The die support of our press brake stands on a long base, which lies on the machine's bed. A lip along the base's back hooks behind the bed and locates it. Five claws along the front, 750 mm apart, have to pull the base forward until that lip bears. Allow 5 kN of pull from each.

Zero is the upper front edge of the bed.

- Bed: its front face is plain and upright. No holes may be made in it here.
- Base: its front face stands 20 in front of zero and has an M10 thread 18 up. At 40 up there is a ledge, and above it a wall that stands 10 in front of zero.
- Sheet-support arms slide along the front, 50 in front of zero. Claw and screw must stay behind them.

The claws are tightened once, at assembly. We need 750 a year.

The bed takes no thread, so the claw works as a lever. Its head pushes on the base's wall, its toe on the bed, and one M10 screw between them pulls the base forward.

The screw lies 28 from the head's middle and 24.5 from the toe's. For 5 kN at the toe it needs 5 x 52.5 / 28 = 9.4 kN. At the screw hole the strap then bends at 5,000 x 24.5 / ((25 - 11) x 15² / 6) = 233 MPa. C45 carries this, but the screw must not be tightened to its own limit. It gets 0.2 x 9.4 x 10 = 19 N m, with a torque wrench.

The strap stands 0.5 off the base's front, so the force goes to head and toe only. The toe ends 1 below the bed's top and cannot lift the base. The head is 85 wide and rests on the ledge, which stops the claw from turning with the screw.

It is milled from flat bar. With the screw's head it reaches 42 out, 8 short of the arms.

The part in CadQuery (millimetres):

```python
"""Table claw. A strap whose head bears on the base and whose toe on the bed: its screw draws the base's lip against the bed's back edge.

The brief's zero, the bed's upper front edge, lies at y = -35, z = 800 here; the front is toward -y."""

import cadquery as cq

PLATE = 70  # ram and bed
FACE = PLATE / 2
BED_TOP = 800
CROWN_FOOT = 55
CROWN_LEDGE = 840
CROWN_WALL = 45
CROWN_LIP = 12
CLAW_GRIP, CLAW_SCREW_Z, CLAW_HOLE = 15.5, 818, 11  # clearance for an M10 screw
CLAW_W = (85, 25)  # the claw: across its head and its stem
CLAW_BACK, CLAW_TOE = -CROWN_FOOT - 0.5, (BED_TOP - CROWN_LIP, BED_TOP - 1)

front, top, head, stem = -CROWN_FOOT - CLAW_GRIP, CROWN_LEDGE + 12, CLAW_W[0] / 2, CLAW_W[1] / 2
half = [(stem, CLAW_TOE[0]), (stem, CROWN_LEDGE), (head, CROWN_LEDGE), (head, top)]

claw = (
    cq.Workplane("XZ", origin=(0, CLAW_BACK, 0))
    .polyline(half + [(-x, z) for x, z in reversed(half)])
    .close()
    .extrude(CLAW_BACK - front)
    .edges(cq.selectors.BoxSelector((-stem - 1, front, CROWN_LEDGE - 1), (stem + 1, CLAW_BACK, CROWN_LEDGE + 1)))
    .fillet(6.5)  # the cutter's radius under the head
)

head_pad = cq.Workplane("XY", origin=(0, CLAW_BACK, CROWN_LEDGE)).box(
    CLAW_W[0], -CROWN_WALL - CLAW_BACK, top - CROWN_LEDGE, centered=(True, False, False)
)
toe = cq.Workplane("XY", origin=(0, CLAW_BACK, CLAW_TOE[0])).box(
    CLAW_W[1], -FACE - CLAW_BACK, CLAW_TOE[1] - CLAW_TOE[0], centered=(True, False, False)
)

result = (
    claw.union(head_pad)
    .union(toe)
    .faces("<Y")
    .workplane(origin=(0, front, CLAW_SCREW_Z))
    .hole(CLAW_HOLE)
)
```
